Two hundred times a year we need the arm that links a sander's force slide to its spindle, whose axes are 95 mm apart. From the spindle's axis, with x toward the slide: housings of 44 mm are clamped above and below by four M4 screws on a 36 mm circle at 45°, joined through the arm by a 28 mm pilot that is long enough for 10 mm of thickness. At x 95 a disc of 114 mm lies on top, with a 40 mm pilot 3 mm high and four M6 threads on a 76 mm circle, the first at 15°. The pad presses up with 150 N and drags sideways with 75 N, about 111 mm below the arm. At assembly the spindle, not the slide, must set the arm's sideways place, within 0.3 mm.

The arm must be stiff and flat on both faces. I mill it from thick 6061 plate in the vise, then turn it over and face off the held stock.

Its outline runs straight from a 22.5 mm radius at the spindle to a 57 mm radius under the disc, so it is wide where the bending from the pad's push is greatest. The weakest section lies across the 28 mm bore, where 20 mm of width is left. Drag gives 75 × 111 = 8.3 N m there, or about 25 MPa in 10 mm thickness, even without help from the clamped housings.

The spindle's bore fits closely. The recess for the disc's pilot is 40.6 mm and the screw holes are 6.6 mm, so the arm can shift 0.3 mm each way until the spindle has centred it. The M6 screws then hold it by friction.

The part in CadQuery (millimetres):

```python
"""Lower plate."""

import math
import cadquery as cq

ARM, ARM_ANGLE = 95, 61  # spindle's axis to the disc's; the angle serves only to place the disc's screws
UNIT_ANGLE = 31  # with ARM_ANGLE it puts the first of the disc's screws at 45 + 31 - 61 = 15 degrees
LOWER_T = 10
LEAD = 0.5  # lead-in chamfer
CLEAR = {3: 3.4, 4: 4.5, 5: 5.5, 6: 6.6}
BEARING_D = 28
FOOT_PILOT_D = 40
FOOT_PILOT_H = 3
FOOT_PCD = 76
PLATE_FLOAT = 0.6  # play of the arm on the disc's pilot, so that the spindle centres it
PLATE_NOSE_R, PLATE_TAIL_R = 22.5, 57
HOUSING_PCD = 36
LOWER_PILOT_D = BEARING_D


def polar(r, angle, centre=(0, 0)):
    return centre[0] + r * math.cos(math.radians(angle)), centre[1] + r * math.sin(math.radians(angle))


# Outward direction of the straight side that touches both end circles
SIDE_NORMAL = math.degrees(math.acos((PLATE_NOSE_R - PLATE_TAIL_R) / ARM))

# The outline that lies taut round the two end circles
plate = (
    cq.Workplane("XY")
    .moveTo(*polar(PLATE_NOSE_R, -SIDE_NORMAL))
    .lineTo(*polar(PLATE_TAIL_R, -SIDE_NORMAL, (ARM, 0)))
    .threePointArc((ARM + PLATE_TAIL_R, 0), polar(PLATE_TAIL_R, SIDE_NORMAL, (ARM, 0)))
    .lineTo(*polar(PLATE_NOSE_R, SIDE_NORMAL))
    .threePointArc((-PLATE_NOSE_R, 0), polar(PLATE_NOSE_R, -SIDE_NORMAL))
    .close()
    .extrude(LOWER_T)
)

# Bearing's bore, with a lead-in at both ends
plate = (
    plate.faces(">Z").workplane(origin=(0, 0, 0))
    .hole(LOWER_PILOT_D)
    .edges(cq.selectors.RadiusNthSelector(0))
    .chamfer(LEAD)
)

# Recess for the disc's pilot, with a lead-in at its mouth
plate = (
    plate.faces(">Z").workplane(origin=(ARM, 0, 0))
    .circle((FOOT_PILOT_D + PLATE_FLOAT) / 2)
    .cutBlind(-(FOOT_PILOT_H + LEAD))
    .faces(">Z")
    .edges(cq.selectors.RadiusNthSelector(1))
    .chamfer(LEAD)
)

# Screws of the housing and of the disc
plate = (
    plate.faces(">Z").workplane(origin=(0, 0, 0))
    .polarArray(HOUSING_PCD / 2, 45, 360, 4)
    .hole(CLEAR[4])
    .faces(">Z").workplane(origin=(ARM, 0, 0))
    .polarArray(FOOT_PCD / 2, 45 + UNIT_ANGLE - ARM_ANGLE, 360, 4)
    .hole(CLEAR[6])
)

result = plate
```
